A lever on top of a soft foam control surface turns the pull of a rod into rotation. Design that lever.

Datum: the hinge line, at the level of the top skin; distances run aft and up.
- The rod's pivot must stand 16 mm straight above the hinge line.
- The pivot is a 2.4 mm pin. Between its shoulder and its retaining clip there is 2.1 mm.
- Hinge film covers the skin as far as 9.5 mm aft.
- The surface ends 34 mm aft, thinning from about 9 mm to 3 mm.
- Rod force at servo stall: 20 N either way, along a line that rises 15 degrees aft from the skin, at neutral; 34 N, aft and 40 degrees up from the skin, with the surface blocked fully down.
- It is glued on by hand and must find its own direction.
- Outdoor use, with knocks in landing.
- 10,000 a year, two per aircraft.

The lever has to reach forward from firm foam to a point above the hinge. I mould it in PA6, which takes knocks and lets a metal pin turn without a bush. The tool parts through the middle of the blade.

The blade is 1.8 mm thick, leaving 0.3 mm of play under the clip. It leans forward from the foot to an eye of 3.4 mm radius with a 2.6 mm hole. Nylon that has taken up moisture outdoors yields at about 45 MPa. If the blade's aft edge met the foot 20 mm aft, the section there would be 5.7 mm deep and see about 60 MPa with the surface blocked fully down. So it meets the foot 26 mm aft, and the section is 8 mm deep. Blocked fully down, 34 N acts 11 mm above its middle and 14 mm ahead, and gives some 30 MPa in bending, which is still to be tested; 20 N at neutral gives 14 MPa.

The foot starts 10.5 mm aft, clear of the film, measures 20 x 30 mm and is 2 mm thick. That gives the glue some 550 mm2 of foam beside the screw slots, but the rod also tips the foot. Blocked fully down, 26 N aft and 22 N up would make about 820 N mm round the middle of a foot of 15.5 x 18 mm, and pull at its front edge with some 1.2 MPa; 20 N at neutral would make 0.6 MPa. Bead foam tears at about 0.4 MPa, and even 20 x 30 mm of glue alone would see 0.47 MPa. So a plate of the same outline is glued on under the surface, and two M2 x 12 screws through the foam join it to the foot. It is 1.5 mm glass-fibre epoxy, stiff enough without ribs, with two 2.2 mm holes. The nuts lie under it; they are tightened only until foot and plate bear, and a drop of glue locks them.

The screws sit 4 mm behind the foot's front edge, one on each side of the blade; halfway along the foot they would leave 0.45 MPa at that edge. Their slots are open to the foot's sides, which the tool can still form. It also forms three ribs across the foot, 1.5 mm thick and rising to 5 mm at the blade. Without them the foot's sides would bend by about 2 mm and leave the load to its middle. One rib lies ahead of the screws and one behind. The third, 24 mm aft, is for the rod's forward pull at neutral, which lifts the foot's rear edge with about 0.2 MPa and gets no help from the screws. Blocked fully down, foot and plate share the load at about 0.3 MPa; a pull of 34 N on moulded foam has yet to prove it.

I ask the surface's designer for a seat of 20.6 x 30.6 mm to take the foot. A tongue below the foot, 2 mm deep, drops into a slot and lines the blade up while the glue sets.

The model, in CadQuery, is of the lever alone; the plate is a piece of its own:

```python
"""Horn. Its origin lies on the hinge line, X aft along the skin."""

import math

import cadquery as cq

HORN_R = 16
HORN_T, HORN_EYE, HORN_FROM, HORN_HEEL, HORN_TONGUE = 1.8, 3.4, 10.5, 20, 2.1
HORN_BACK = 26  # the blade's aft edge meets the foot here; the tongue ends at HORN_HEEL
HORN_FOOT_W, HORN_FOOT_T, HORN_TO, HORN_SINK = 30, 2, 30.5, 0.1
SCREW_X, SCREW_Y, SLOT_W = HORN_FROM + 4, 6, 2.2  # M2, one on each side of the blade
RIBS, RIB_T, RIB_H = (SCREW_X - 3, SCREW_X + 3, 24), 1.5, 5  # the first two leave room for the screws' heads
PIN_D = 2.4
PIN_PLAY = 0.2

blade = (
    cq.Workplane("XZ")
    .polyline([
        (HORN_FROM + 1, -HORN_TONGUE), (HORN_HEEL, -HORN_TONGUE), (HORN_HEEL, 1), (HORN_BACK, 1), (HORN_BACK, 2),
        (HORN_EYE - 0.5, HORN_R + 1.5), (1 - HORN_EYE, HORN_R - 2), (HORN_FROM + 1, 2),
    ])
    .close()
    .extrude(HORN_T / 2, both=True)
)
eye = cq.Workplane("XZ").center(0, HORN_R).circle(HORN_EYE).extrude(HORN_T / 2, both=True)
pin = cq.Workplane("XZ").center(0, HORN_R).circle((PIN_D + PIN_PLAY) / 2).extrude(HORN_T, both=True)
horn = blade.union(eye).cut(pin)

# the foot
foot = (
    cq.Workplane("XZ", origin=(HORN_FROM, 0, -HORN_SINK))
    .rect(HORN_TO - HORN_FROM, HORN_FOOT_T, centered=False)
    .extrude(HORN_FOOT_W / 2, both=True, taper=0.8)
)
horn = horn.union(foot)

rib_l = HORN_FOOT_W / 2 - 1
for x in RIBS:  # highest and thickest at the blade, they run out into the foot near its sides
    rib = (
        cq.Workplane("XZ", origin=(x, rib_l, 1))
        .rect(RIB_T - 0.4, 0.5, centered=(True, False))
        .workplane(offset=rib_l)
        .rect(RIB_T, RIB_H - 1, centered=(True, False))
        .workplane(offset=rib_l)
        .rect(RIB_T - 0.4, 0.5, centered=(True, False))
        .loft(ruled=True)
    )
    horn = horn.union(rib)

slot_from = SCREW_Y - SLOT_W / 2
slot_to = slot_from + HORN_FOOT_W / 2
slot_end_w = SLOT_W + HORN_FOOT_W * math.tan(math.radians(0.8))
for side in (-1, 1):  # screw slots, open to the foot's sides and wider there, for the tool
    slot = (
        cq.Workplane("XY", origin=(SCREW_X, 0, -1))
        .polyline([
            (-SLOT_W / 2, side * slot_from), (SLOT_W / 2, side * slot_from),
            (slot_end_w / 2, side * slot_to), (-slot_end_w / 2, side * slot_to),
        ])
        .close()
        .extrude(4)
    )
    horn = horn.cut(slot)

result = horn
```
